A robot's turret turns on a fixed drum. If the controller fails, this part must halt the turret just past each end of its ±170° travel.

Datum: midpoint between two M10 threads, 18 deep and 44 apart on a level line, in a flat upright seat on the drum. The seat is 78 wide and runs from 16 below to 30 above the datum. It lies 159.5 from the turning axis.

- A dog 30 wide hangs on the turret, diametrically opposite at mid-travel. It passes from 51 to 80 above the datum and reaches 8.5 outward past the seat's plane.
- First contact between 171° and 174°, both ways.
- Bear 5.6 kN sideways from the dog without lasting bend.
- A runaway of 120 J may bend it but not break it; it is then exchanged from outside.
- The turret sweeps everything higher than 83.
- Dust and splashes; 300 a year.

The part is a finger on a foot, and a flat profile does both jobs. I cut it by laser from 20 mm S355, which yields far before it breaks, and drill two 11 mm holes.

The finger is 14 wide, so the dog meets it at about 172°. It ends 62 above the datum, an overlap of 11 with the dog. With the load at the very tip, the lever to the end of the 6 mm root radius is 30 mm: 5.6 kN × 30 = 168 N m. On 20 × 14² / 6 = 653 mm³ that is 257 MPa. The dog touches only the inner part of the thickness, and the twist from that brings the stress to about 280, still below the yield of about 345.

In a runaway the root yields and hardens until the force reaches roughly 16 kN, so 120 J bends the finger about 8 mm. That is an estimate to be tested.

The foot is 72 × 40 and lies wholly on the seat. Under full load it may slip half a millimetre before the screws bear in their holes. Two screws release it from outside.

The part in build123d (millimetres):

```python
"""Turn stop. It is drawn lying on its seat: the origin is the datum, y points up the drum and z outward."""

import math
from typing import NamedTuple
from build123d import *

PITCH = {3: 0.5, 4: 0.7, 5: 0.8, 6: 1, 8: 1.25, 10: 1.5, 12: 1.75, 25: 1.5}  # ISO metric coarse, but M25 is a fine thread
TAP_DRILL = {3: 2.5, 4: 3.3, 5: 4.2, 6: 5, 8: 6.8, 10: 8.5, 12: 10.2, 25: 23.5}
CLEAR = {3: 3.4, 4: 4.5, 5: 5.5, 6: 6.6, 8: 9, 10: 11, 16: 18}
CHIP_ROOM, DRILL_POINT, JIG_POINT = 2, 140, 118  # pitches drilled past a blind thread; angle of the drill on the mill and in a jig


class Holes(NamedTuple):
    """Equal holes in a face whose z axis points out of the metal."""
    face: Plane
    points: list
    size: float
    depth: float
    kind: str = "tapped"  # or "tapped through", "drilled" (through), "blind", "reamed", "reamed through"
    sink: tuple = ()  # counterbore: diameter, depth
    fine: float = 0  # the pitch of a fine thread
    jig: bool = False  # drilled in a jig, and reamed to its floor

    @property
    def pitch(self):
        return self.fine or PITCH[self.size]

    @property
    def core(self):
        """The drill that goes first."""
        if self.kind.startswith("tapped"):
            return self.size - self.fine if self.fine else TAP_DRILL[self.size]
        return round(self.size - 0.2 * self.kind.startswith("reamed"), 1)

    def at(self, lift=0):
        return [self.face.location * Pos(u, v, lift) for u, v in self.points]


def up(z):
    return Plane.XY.offset(z)


DOG_X = -8
STOP_Y, STOP_Z, STOP_T, STOP_FOOT, FINGER_W, FINGER_TOP = 159.5, 110, 20, (36, -14, 26), 14, 62  # foot: half width, bottom, top
STOP_SEAT = Plane((-DOG_X, STOP_Y, STOP_Z), x_dir=(-1, 0, 0), z_dir=(0, 1, 0))
STOP_SCREWS = Holes(STOP_SEAT, [(-22, 0), (22, 0)], 10, 18)
STOP_BOLTS = Holes(up(STOP_T), STOP_SCREWS.points, CLEAR[10], STOP_T, "drilled")
SOLID, CUT = Mode.ADD, Mode.SUBTRACT


def outline(points):
    """A closed outline; a third number rounds that corner."""
    with BuildSketch() as sketch:
        with BuildLine():
            Polyline(*[p[:2] for p in points], close=True)
        make_face()
        for x, y, radius in (p for p in points if len(p) == 3):
            fillet(sketch.vertices().sort_by_distance((x, y, 0))[0], radius)
    face = sketch.face()
    return face if face.normal_at().Z > 0 else -face


def turn(profile, plane=Plane.XY, mode=SOLID):
    """Revolves an outline of (radius, height) about the plane's z axis."""
    revolve(Plane(plane.origin, x_dir=plane.x_dir, z_dir=-plane.y_dir) * outline(profile), Axis(plane.origin, plane.z_dir), mode=mode)


def drilled_depth(holes):
    return holes.depth + (CHIP_ROOM * holes.pitch if holes.kind == "tapped" else holes.kind == "reamed" and not holes.jig)


def drill(*groups):
    """Cuts groups of holes; threads are plain, at their major diameter."""
    for holes in groups:
        r, end, core, floor = holes.size / 2, holes.depth, holes.core / 2, drilled_depth(holes)
        point = (0, -floor - core / math.tan(math.radians((JIG_POINT if holes.jig else DRILL_POINT) / 2)))
        mouth = [(holes.sink[0] / 2, 1), (holes.sink[0] / 2, -holes.sink[1]), (r, -holes.sink[1])] if holes.sink else [(r, 1)]
        if holes.kind in ("tapped", "reamed"):
            tip = [(r, -end), (core, -end), *[(core, -floor)] * (floor > end), point]
        elif holes.kind == "blind":
            tip = [(r, -end), point]
        else:
            tip = [(r, -end - 1), (0, -end - 1)]
        with BuildPart(mode=Mode.PRIVATE) as tool:
            turn([(0, 1), *mouth, *tip])
        add([tool.part.moved(place) for place in holes.at()], mode=CUT)


def turn_stop_blank():
    half, bottom, top = STOP_FOOT
    side = [(half, bottom, 4), (half, top, 4), (FINGER_W / 2, top, 6), (FINGER_W / 2, FINGER_TOP, 2)]
    return outline(side + [(-x, y, radius) for x, y, radius in reversed(side)])


with BuildPart() as stop:
    extrude(turn_stop_blank(), STOP_T)
    drill(STOP_BOLTS)

result = stop.part
```
